Inside a 120 W two-pole motor on 50 Hz, this core carries the magnetic field through the turning part, passes 0.41 N·m to the shaft at 2,800 rpm, and is the mould for an aluminium cage that is cast through it afterwards. Centred on the shaft axis, it sits on a 15.02 mm shaft seat, 62 mm long, and turns in a stator of the same length with a 42 mm bore and 16 slots, at a gap of 0.3 mm; the cage needs 22 bars of 18 mm² each, and its end rings cover the faces from 17 to 40.6 mm diameter. The motor runs all day, up to 70 °C above a room of 5 to 40 °C, and 3,000 cores are needed a year.

The alternating field would drive eddy currents round a solid core. This one is therefore a stack of 124 stampings in 0.5 mm electrical steel M400-50A, interlocked.

The outside is 41.4 mm, which leaves the 0.3 mm gap. The 15 mm bore is 0.02 mm smaller than its seat. Heated by 230 °C it opens by 15 × 12e-6 × 230 = 0.04 mm, slips over the shaft and grips as it cools.

Each slot widens outward from 1.6 to 3.2 mm. That gives the 18 mm² and leaves teeth of an even 2 mm or so, with no narrow neck to choke the field. The slots are closed by 0.7 mm of steel, which keeps molten aluminium out of the air gap. The bridge is thin, so little field leaks through it, yet still thicker than the sheet.

The slots twist by 22.5°, one stator slot. Each bar then passes a stator slot gradually, which evens out the torque.

The part in CadQuery (millimetres):

```python
"""Rotor core."""

import math
import cadquery as cq

CORE_L = 62
STATOR_BORE = 42
AIR_GAP = 0.3
SLOTS = 16
BARS, BAR_ENDS = 22, [(13, 1.6), (18.4, 3.2)]  # place and width of both round ends of a bar
SKEW = 360 / SLOTS
CORE_SEAT = 15


def rotor_bar():  # skewed by one stator slot
    (inner, narrow), (outer, wide) = BAR_ENDS
    lean = math.asin((wide - narrow) / 2 / (outer - inner))
    top_x, top_y = outer - wide / 2 * math.sin(lean), wide / 2 * math.cos(lean)
    root_x, root_y = inner - narrow / 2 * math.sin(lean), narrow / 2 * math.cos(lean)
    return (
        cq.Workplane("XY")
        .moveTo(top_x, -top_y)
        .threePointArc((outer + wide / 2, 0), (top_x, top_y))
        .lineTo(root_x, root_y)
        .threePointArc((inner - narrow / 2, 0), (root_x, -root_y))
        .close()
        .twistExtrude(CORE_L, SKEW)
    )


result = (
    cq.Workplane("XY")
    .circle(STATOR_BORE / 2 - AIR_GAP)
    .circle(CORE_SEAT / 2)
    .extrude(CORE_L)
)

bar = rotor_bar()
for k in range(BARS):
    result = result.cut(bar.rotate((0, 0, 0), (0, 0, 1), 360 * k / BARS))
```
